- Passes torque from a gearhead's first carrier to the four planets of its last stage.
- Datum: the front end of the carrier's sleeve. The sleeve has a 10 mm bore, 13.85 mm deep, and is 13.92 mm outside.
- Planets: 36 teeth, module 0.5, 20°, 16 mm wide, on a 15 mm radius. They lie 2 to 18 mm in front of the datum.
- The room around the part is 14.5 mm across and ends 19 mm in front of the datum.
- On assembly it must pass through a 14 mm bush.
- Peak torque 15.8 N m, in both directions, in grease.
- Needed: 2,500 a year.

A 15 mm radius with 36-tooth planets leaves 24 teeth for the sun. Its tips measure 13 mm and pass the 14 mm bush.

Each mesh carries 15.8 / (4 × 0.006) = 658 N. On 16 mm of face this gives about 1,130 MPa of contact stress before neighbouring teeth share it, so the part is hobbed from 16MnCr5 and case-hardened.

The teeth are 18.5 mm long. They overlap the planets at both ends and keep the carrier's sleeve 2 mm away from them. Both ends are chamfered by 0.5 mm, so the teeth find their gaps when the stage slides together.

A shank of 10.04 mm, 13.5 mm long, is pressed into the sleeve. With 0.04 mm of interference and a friction of 0.12 it holds more than 40 N m, so it needs no key. It is thinner than the 10.75 mm tooth root, so the hob runs out over it and it can be ground after hardening.

CAD program (CadQuery, mm):

```python
"""Output sun. Z = 0 is the front end of the teeth, 18.5 mm in front of the brief's datum, and Z runs toward the shank.
SUN2_X and SUN2_END_X are stations along the gearhead's shaft; the datum lies at SUN2_END_X."""

from math import acos, cos, degrees, pi, radians, sin, tan
import cadquery as cq

PRESS = 0.04
MODULE, PRESSURE_ANGLE, BACKLASH, TOOTH_LEAD = 0.5, 20, 0.012, 0.5  # backlash of each wheel as hobbed; chamfer of the teeth's ends
SUN2_TEETH = 24
SUN2_X, SUN2_END_X, SUN2_SHANK, SUN2_SHANK_L = -82, -63.5, 10, 13.5


def polar(r, angle):
    return r * cos(radians(angle)), r * sin(radians(angle))


def flank(teeth, root, tip, thinner):
    """Points (radius, half the tooth's angle) up an involute flank."""
    pitch = MODULE * teeth / 2
    base = pitch * cos(radians(PRESSURE_ANGLE))
    involute = lambda r: tan(acos(min(base / r, 1))) - acos(min(base / r, 1))
    start = max(root, base)
    radii = [start + (tip - start) * share for share in (0, 0.15, 0.4, 0.7, 1)]
    return [(r, degrees((pi * MODULE / 2 - thinner) / (2 * pitch) + involute(pitch) - involute(r))) for r in radii]


def toothed(teeth):
    """A wheel's outline, with one tooth on +X."""
    root = MODULE * (teeth / 2 - 1.25)
    side = flank(teeth, root, MODULE * (teeth / 2 + 1), BACKLASH)
    (start, foot), (tip, land), step = side[0], side[-1], 360 / teeth
    outline = cq.Workplane("XY").moveTo(*polar(root, -foot))
    for at in (k * step for k in range(teeth)):
        if start > root:
            outline = outline.lineTo(*polar(start, at - foot))
        outline = outline.spline([polar(r, at - a) for r, a in side[1:]], includeCurrent=True)
        outline = outline.threePointArc(polar(tip, at), polar(tip, at + land))
        outline = outline.spline([polar(r, at + a) for r, a in side[-2::-1]], includeCurrent=True)
        if start > root:
            outline = outline.lineTo(*polar(root, at + foot))
        outline = outline.threePointArc(polar(root, at + step / 2), polar(root, at + step - foot))
    return outline.close()


def tooth_lead(teeth, z, s):
    """The ring that the chamfer takes off one end of the teeth."""
    tip, c = MODULE * (teeth + 2) / 2, TOOTH_LEAD
    return (
        cq.Workplane("XZ")
        .polyline([(tip - c, z), (tip + c, z), (tip + c, z + 2 * s * c)])
        .close()
        .revolve(360, (0, 0, 0), (0, 1, 0))
    )


teeth = SUN2_TEETH
width = SUN2_END_X - SUN2_X
shank = SUN2_SHANK + PRESS
length = SUN2_SHANK_L

pinion = toothed(teeth).extrude(width)
for z, s in ((0, 1), (width, -1)):
    pinion = pinion.cut(tooth_lead(teeth, z, s))

pinion = pinion.union(
    cq.Workplane("XY", origin=(0, 0, width))
    .circle(shank / 2)
    .extrude(length)
    .faces(">Z")
    .chamfer(0.5)
)

result = pinion
```
